Two of these a year go into the forearm of a small robot arm, between its elbow and its wrist. The load is bending, 0.93 N m at most, in any dry room.

Measure from the wrist-end face along the axis. At 0, the part meets a 2 mm bracket with four M3 clearance holes on a 14 mm circle; their screws reach 4 into this part. At 53.5 it butts against a separate end flange. That flange has a spigot 4.96 in diameter and 11 long, with a flat 4 long, centred 6 from the joint and 1.5 from the axis. An M3 × 4 set screw must stand on the flat and not stick out. Seen along the axis, the flat faces the same way as one of the four holes. Three flat servo leads are tied along the part.

The bracket needs a broad seat and the leads a slim body, so this is a shank with one flange, turned from 6061-T6 bar, which cuts clean threads.

The flange is 20 in diameter and 3.5 thick, tapped through. Its screws come out 0.5 behind it, and their holes begin 5.5 from the axis. That makes 11 the largest shank they can pass. The same 11 suits the set screw: from the flat at 1.5 to the surface at 5.5 is 4 mm, so the screw ends flush.

The socket is reamed to 5, giving the spigot 0.04 of play. It is 12 deep for the 11 mm spigot, so the joint closes on its faces. A 0.5 lead-in helps it start. The M3 cross hole lies 6 from the end. At that weakest section, bending is about 930 N mm / 86 mm³ = 11 MPa.

CAD program (FreeCAD, mm):

```python
"""Forearm shaft."""

import math
import FreeCAD as App
import Part
from FreeCAD import Vector

M3 = 3
PATTERN_R = 7
SHAFT_L, SHAFT_D, FLANGE_D, FLANGE_T = 57, 11, 20, 3.5
SPIGOT_D = 5
SPIGOT_LEAD = 0.5
SOCKET_L = 12
SET_SCREW_AT = 6
EDGE = 0.2


def polar(r, angle):
    return r * math.cos(math.radians(angle)), r * math.sin(math.radians(angle))


PATTERN = [polar(PATTERN_R, 90 * k) for k in range(4)]

SHAFT_END = SHAFT_L - FLANGE_T


def make_forearm_shaft():
    """One flange is its own; the other plugs into the bore and is locked by a set screw."""
    profile = [
        (0, 0),
        (FLANGE_D / 2 - EDGE, 0),
        (FLANGE_D / 2, EDGE),
        (FLANGE_D / 2, FLANGE_T - EDGE),
        (FLANGE_D / 2 - EDGE, FLANGE_T),
        (SHAFT_D / 2, FLANGE_T),
        (SHAFT_D / 2, SHAFT_END),
        (SPIGOT_D / 2 + SPIGOT_LEAD, SHAFT_END),
        (SPIGOT_D / 2, SHAFT_END - SPIGOT_LEAD),
        (SPIGOT_D / 2, SHAFT_END - SOCKET_L),
        (0, SHAFT_END - SOCKET_L),
        (0, 0),
    ]
    wire = Part.makePolygon([Vector(r, 0, z) for r, z in profile])
    shaft = Part.Face(wire).revolve(Vector(0, 0, 0), Vector(0, 0, 1), 360)

    holes = [Part.makeCylinder(M3 / 2, FLANGE_T, Vector(x, y, 0)) for x, y in PATTERN]
    set_screw = Part.makeCylinder(
        M3 / 2, SHAFT_D, Vector(0, 0, SHAFT_END - SET_SCREW_AT), Vector(-1, 0, 0)
    )
    return shaft.cut(holes + [set_screw])


result = make_forearm_shaft()
Part.show(result)
```
